A three-pole 600 V, 50 A breaker needs a front half for its case, to hold in the arcs and guide the hand lever. In mm up and forward from the centre of the case's back, the 104 × 160 base ends at 63 forward, and the lever pivots at 0, 36, with a curved shield 28 wide of radius 49.5 and a handle 15 wide and 14 thick that must stop at 13° up and 15° down. The cover also closes the slots, 10 and 8 wide at the seam, that the base's 6.3 thick walls between the poles have over a 9 mm shaft at −10, 20 and a 7 mm trip bar at −48, 42, which it stops after 8° of turn, backs 5 mm springs at −40, 60, 44 to the left, and at −44, 76.5, in the middle, leaves lug screws at ±70 in poles 35 apart open from the front, passes M4 screws at ±60.5 and its own 3.5 mm tapping screws into the base at ±73, all 17.5 each side of the middle, carries a plate at 87 forward, and takes 120 N from a door catch at −15, 92.5, 25 to the right; 3,000 a year.

The cover faces the same arcs as the base, so it is compression-moulded in BMC, which does not melt. Its roof is 4 mm thick, and 3.6 mm under the label fields, which lie over the outer poles.

The lever's shield needs a room of radius 50 mm about a pivot 36 mm forward, which reaches 86 mm. Under a face at 87 mm only 1 mm would remain, so a boss rises to 92 mm round the lever and leaves 6 mm. The ends of the slot through it are cut to the handle's own slope at 13° and 15°, and are its stops.

Long tongues reach down into the base's slots and end at the top of each shaft's bore, so no separate bearing caps are needed. Thinner tongues, 3 mm deep, lap the seam between the poles and along the sides.

Round posts seat the two springs, and the tip of the left one stops the trip bar. Notches 17 mm wide at both ends lead to the lug screws. A raised land at 92.35 mm takes the door catch's push.

CAD program (build123d, mm):

```python
"""Breaker cover, lying on its back: X is to the right, Y up and Z forward from the centre of the case's back."""

import math
from build123d import *

def four(u, v):
    return [(-u, -v), (u, -v), (-u, v), (u, v)]


THIN = 1.5
FIBRE = 0.8
DRAFT = 0.5
SLOPE = math.tan(math.radians(DRAFT))
PLAY = 0.2
CLEAR = {2.9: 3.2, 3: 3.4, 3.5: 3.8, 4: 4.5, 5: 5.5, 6: 6.6}  # clearance holes
LABEL_DEPTH = 0.4  # of the fields that take the rating labels
STANDOFF_PITCH = 121
CASE_W = 104
CASE_L = 160
CASE_SPLIT = 63
CASE_H = 87
CASE_WALL = 4
BAND_Y, BAND_PROUD = -62, 0.8  # thicker band round the load end
LINE_BAND_Y, LINE_BAND_PROUD = 72, 0.4  # and a slight one round the line end
STEP_X, STEP_Y, STEP_Z, NOTCH_X, NOTCH_Z = 27, -54, 83, 46, 78
POLE_PITCH = 35
POLES_X = (-POLE_PITCH, 0, POLE_PITCH)
MOUNT_SCREWS, COVER_SCREWS, COVER_SCREW_Z = four(POLE_PITCH / 2, STANDOFF_PITCH / 2), four(POLE_PITCH / 2, 73), 70
CHAMBER_HALF = 13.2
CENTRE_HALF = 15.5
TONGUE_T, TONGUE_H, TONGUES_Y, LIP_END = 2, 3, [(-41, -18), (-2, 54)], 50  # the cover's laps between the poles and along the sides
BOSS_HALF, BOSS_L, BOSS_TOP = 16, 62, 92  # raised field round the toggle
LABEL_X, LABEL_HALF = (20, 49.5), 51
LAND_X, LAND_Y = (17.5, 33), (-24, -6)  # takes the door catch's thrust
LUG_Y = 70
BARRIER_Y = 55.4
CROSSBAR_AT = (-10, 20)
CROSSBAR_D = 9
CRADLE_NOSE = (53.5, 59)
YOKE_AT = (0, 36)
THROW = 13
RESET = 2
TOGGLE_W = 15
TOGGLE_T = 14
TOGGLE_ROOT = 48
SHIELD_R = (47.5, 49.5)
SHIELD_HALF = (14, 29.5)
ARCH_HALF = 26
TRIP_AT = (-48, 42)
TRIP_D = 7
TRIP_TURN = 8
TRIP_SPRING = dict(outer=5, wire=0.4, fitted=16, free=22, coils=10)
TRIP_SEATS = [(-44, TRIP_AT[0] + 8, TRIP_AT[1] + 2), (0, -44, CRADLE_NOSE[1] + THIN)]  # one spring returns the trip bar, the other holds the freed claw open
SHIELD_Y = (53, 102)
SIDE_SLOT_Z = (90.7, 96.9)
CATCH_Z = sum(SIDE_SLOT_Z) / 2
CATCH_T = 2.5


def outline(*corners):
    """A polygon; a corner (u, v, radius) is rounded."""
    if sum(a[0] * b[1] - a[1] * b[0] for a, b in zip(corners, corners[1:] + corners[:1])) < 0:
        corners = corners[::-1]
    with BuildSketch() as sketch:
        Polygon(*[corner[:2] for corner in corners], align=None)
        for u, v, *radius in corners:
            if radius and radius[0]:
                fillet(sketch.vertices().sort_by_distance((u, v, 0))[0], radius[0])
    return sketch.sketch


def left_half(corners):
    return [(-u, *rest) for u, *rest in reversed(corners)]


def both_sides(*corners):
    """A polygon that is symmetric about v, from the corners of its right half."""
    return outline(*corners, *left_half(corners))


def rect(u0, u1, v0, v1, radius=0):
    return outline((u0, v0, radius), (u1, v0, radius), (u1, v1, radius), (u0, v1, radius))


def discs(d, *centres):
    with BuildSketch() as sketch:
        with Locations(*(centres or [(0, 0)])):
            Circle(d / 2)
    return sketch.sketch


def slot(width, start, end):
    way = Vector(end) - Vector(start)
    with BuildSketch() as sketch:
        with Locations(Vector(start) + way / 2):
            SlotCenterToCenter(way.length, width, rotation=math.degrees(math.atan2(way.Y, way.X)))
    return sketch.sketch


def pad(sketch, start, end, on=Plane.XY, draft=0, mode=Mode.ADD):
    """Extrudes a sketch between two coordinates of the axis square to its plane; draft narrows it toward the end."""
    if on == Plane.XZ:
        start, end = -start, -end
    prism = extrude(sketch, abs(end - start), taper=draft, mode=Mode.PRIVATE)
    add(on.offset(start).location * (prism if end > start else prism.mirror(Plane.XY)), mode=mode)


def cut(sketch, start, end, on=Plane.XY, draft=0):
    pad(sketch, start, end, on, draft, Mode.SUBTRACT)


def trim(sketch, start, end, on=Plane.XY, draft=0):
    pad(sketch, start, end, on, draft, Mode.INTERSECT)


def turned(point, angle, about=(0, 0)):
    u, v, a = point[0] - about[0], point[1] - about[1], math.radians(angle)
    return about[0] + u * math.cos(a) - v * math.sin(a), about[1] + u * math.sin(a) + v * math.cos(a)


def case_outline():
    x, y = CASE_W / 2, CASE_L / 2
    return both_sides((x + BAND_PROUD, -y, 1.5), (x + BAND_PROUD, BAND_Y), (x, BAND_Y + 2), (x, LINE_BAND_Y - 1), (x + LINE_BAND_PROUD, LINE_BAND_Y), (x + LINE_BAND_PROUD, y, 1.5))


def case_laps(over=0):
    wall, half, lip = (CENTRE_HALF + POLE_PITCH - CHAMBER_HALF) / 2, TONGUE_T / 2 + over, POLE_PITCH + CHAMBER_HALF
    with BuildSketch() as sketch:
        for way in (-1, 1):
            add(rect(way * (lip + PLAY - 12 * over), way * (lip + TONGUE_T - PLAY + over), -LIP_END - 5 * over, LIP_END + 5 * over))
            for low, high in TONGUES_Y:
                add(rect(way * wall - half, way * wall + half, low - 5 * over, high + 5 * over, 0.6))
    return sketch.sketch


def shield_arch():
    """The room that the toggle's shield runs in."""
    with BuildPart() as arch:
        pad(discs(2 * SHIELD_R[1] + 1, YOKE_AT), -POLE_PITCH, POLE_PITCH, Plane.YZ)
        trim(rect(-SHIELD_HALF[0] - 0.6, SHIELD_HALF[0] + 0.6, -BOSS_L / 2, BOSS_L / 2), CASE_SPLIT, BOSS_TOP, draft=DRAFT)
    return arch.part


end, inner, side = CASE_L / 2 + 2, CASE_H - CASE_WALL, CASE_W / 2 + 2
on, reset = ([turned((TOGGLE_T / 2 - rise * SLOPE, YOKE_AT[1] + TOGGLE_ROOT + rise), -lean, YOKE_AT) for rise in (-2, 15)] for lean in (THROW, THROW + RESET))
trip_stop = (TRIP_SEATS[0][1] - TRIP_AT[0] + 2) * math.tan(math.radians(TRIP_TURN))
with BuildPart() as cover:
    pad(case_outline(), CASE_SPLIT, CASE_H, draft=DRAFT)
    pad(rect(-BOSS_HALF, BOSS_HALF, -BOSS_L / 2, BOSS_L / 2, 3), CASE_H, BOSS_TOP, draft=10)
    with PolarLocations(0, 2):
        cut(rect(*LABEL_X, -LABEL_HALF, LABEL_HALF, 1.5), CASE_H, CASE_H - LABEL_DEPTH, draft=DRAFT)
    pad(rect(*LAND_X, *LAND_Y, 2), CASE_H - LABEL_DEPTH, CATCH_Z - CATCH_T / 2 - PLAY, draft=DRAFT)
    pad(case_laps(), CASE_SPLIT, CASE_SPLIT - TONGUE_H, draft=DRAFT)
    cut(rect(-side, side, SHIELD_Y[0], end), CASE_H, CASE_H - FIBRE, draft=DRAFT)
    for way in (-1, 1):
        cut(rect(way * STEP_X, way * side, -end, STEP_Y), CASE_H, STEP_Z, draft=DRAFT)
        cut(rect(way * NOTCH_X, way * side, BAND_Y, STEP_Y - 0.5), STEP_Z, NOTCH_Z, draft=DRAFT)
    for x in POLES_X:
        wide = CHAMBER_HALF if x else CENTRE_HALF
        cut(rect(x - wide, x + wide, 4 - BARRIER_Y, BARRIER_Y - 4, 2), CASE_SPLIT, inner, draft=DRAFT)
        for way in (-1, 1):  # ways in to the lugs' screws
            cut(slot(17, (x, way * (LUG_Y - 2)), (x, way * (end + 5))), CASE_H, CASE_SPLIT, draft=DRAFT)
    pad(rect(-CENTRE_HALF - 1, CENTRE_HALF + 1, -ARCH_HALF, ARCH_HALF), inner, inner - 6, draft=DRAFT)
    add(shield_arch(), mode=Mode.SUBTRACT)
    with BuildPart(mode=Mode.SUBTRACT):  # the slot's ends stop the toggle
        pad(outline(*on, *left_half(reset)), -BOSS_HALF, BOSS_HALF, Plane.YZ)
        trim(rect(-TOGGLE_W / 2 - 0.5, TOGGLE_W / 2 + 0.5, -BOSS_L / 2, BOSS_L / 2), BOSS_TOP, CASE_SPLIT, draft=DRAFT)
    for (y, z), d in ((CROSSBAR_AT, CROSSBAR_D), (TRIP_AT, TRIP_D)):  # tongues that shut the journals
        for way in (-1, 1):
            pad(rect(way * (CENTRE_HALF + 0.3), way * (POLE_PITCH - CHAMBER_HALF - 0.3), y - d / 2 + 0.4, y + d / 2 - 0.4), CASE_SPLIT, z + (d + PLAY) / 2, draft=DRAFT)
    for (x, y, z), lift in zip(TRIP_SEATS, (trip_stop, 4)):  # spring seats with spigots; the first is the trip bar's stop
        pad(discs(TRIP_SPRING["outer"] + 1, (x, y)), inner, z + TRIP_SPRING["fitted"], draft=DRAFT)
        pad(discs(3.4, (x, y)), z + TRIP_SPRING["fitted"], z + lift, draft=DRAFT)
    cut(discs(CLEAR[4] + 0.4, *MOUNT_SCREWS), CASE_SPLIT, CASE_H, draft=DRAFT)
    cut(discs(7.8, *COVER_SCREWS), CASE_H, COVER_SCREW_Z, draft=DRAFT)
    cut(discs(CLEAR[3.5] + 0.1, *COVER_SCREWS), CASE_SPLIT, COVER_SCREW_Z, draft=DRAFT)

result = cover.part
```
